- Purpose: the rear wall of a long cabinet above a kitchen, fitted after the steel frame inside it is already standing.
- Opening to fill: 2,364 mm between the cabinet's ends, 284 mm between its floor and lid. It is glued to all four. The floor is there first; the ends and the lid are fitted after this panel.
- Datum: lower left corner, seen from the front.
- Two steel arms, 80 mm square, pass through from front to back. They centre on x = 202 and 2,102, and lie between y = 56 and 136. The frame is welded, so allow 5 mm.
- Seven leads pass through, 4 to 8 mm thick: at (282, 27), (312, 27), (502, 176), (1,042, 40), (1,512, 40), (1,752, 176) and (2,000, 34).
- There is at least 200 mm of free height above for fitting.
- Steam; 30 a year.

Closed windows round the steel arms are impossible, because the arms are welded at both ends before this panel arrives. So I open the cut-outs downward and lower the panel over them from above.

Each notch is 96 mm wide and 144 mm high. That leaves 8 mm at both sides and above the arm, more than the 5 mm the frame may be out. Above each notch 140 mm of board remains, about half the height, so the panel stays in one piece and can be handled.

It is 18 mm MDF, cut on the router and glued along its edges. Steam swells bare MDF, so both faces, the notches and the holes are painted before fitting; only the edges to be glued stay bare. The notches' upper corners have a 7 mm radius, which a round cutter leaves in one pass.

The leads go through seven 11 mm holes. One size suits them all, with 3 mm to spare on the thickest.

The part in OpenSCAD (millimetres):

```openscad
// Upper back. Two notches pass the frame's outriggers.

$fn = 96;

COLUMN_L = 230;
COLUMN_X = [0, 1250];  // left, right
BASE_Z = 1500;
RUN_X0 = -520;
RUN_L = 2400;
PANEL = 18;
SOFFIT_Z = 1680;
TOP_Z = 2000;
CAMERA_X = [540, 1010];
CAMERA = [40, 40, 32];
FRAME_TUBE = 80;
UPRIGHT_X = [-300, 1600];
PLATE_T = 12;
BEAM_Z = BASE_Z + COLUMN_L + 2 * PLATE_T + FRAME_TUBE / 2;
LINK_X = 1420;
WAY_D = 11;
SCREEN_WAY = [-220, SOFFIT_Z + 45];
DATA_WAY = [-190, SOFFIT_Z + 45];
STOP_WAY = [LINK_X + 26 * 3, SOFFIT_Z + 52];
CAMERA_WAYS = [for (x = CAMERA_X) [x, BEAM_Z - (FRAME_TUBE + CAMERA[2]) / 2]];
ARM_WAYS = [for (x = COLUMN_X) [x, BEAM_Z + FRAME_TUBE]];

UPPER_H = TOP_Z - SOFFIT_Z;
UPPER_BACK_H = UPPER_H - 2 * PANEL;
UPPER_BACK_WAYS = concat([SCREEN_WAY, DATA_WAY], ARM_WAYS, CAMERA_WAYS, [STOP_WAY]);

half = FRAME_TUBE / 2 + 8;
top = BEAM_Z + FRAME_TUBE / 2 + 8 - SOFFIT_Z - PANEL;
NOTCH_R = 7;
eps = 0.01;

// A notch up from the lower edge, centred on x = 0, with rounded upper corners.
module notch() {
    below = 2 * NOTCH_R;
    offset(r = NOTCH_R)
        offset(delta = -NOTCH_R)
            translate([-half, -below])
                square([2 * half, top + below]);
}

// Holes down through the panel.
module drill(d, depth) {
    translate([0, 0, -eps])
        cylinder(d = d, h = depth + 2 * eps);
}

difference() {
    linear_extrude(PANEL)
        difference() {
            square([RUN_L - 2 * PANEL, UPPER_BACK_H]);
            for (x = UPRIGHT_X)
                translate([x - RUN_X0 - PANEL, 0])
                    notch();
        }
    for (way = UPPER_BACK_WAYS)
        translate([way[0] - RUN_X0 - PANEL, way[1] - SOFFIT_Z - PANEL, 0])
            drill(WAY_D, PANEL);
}
```
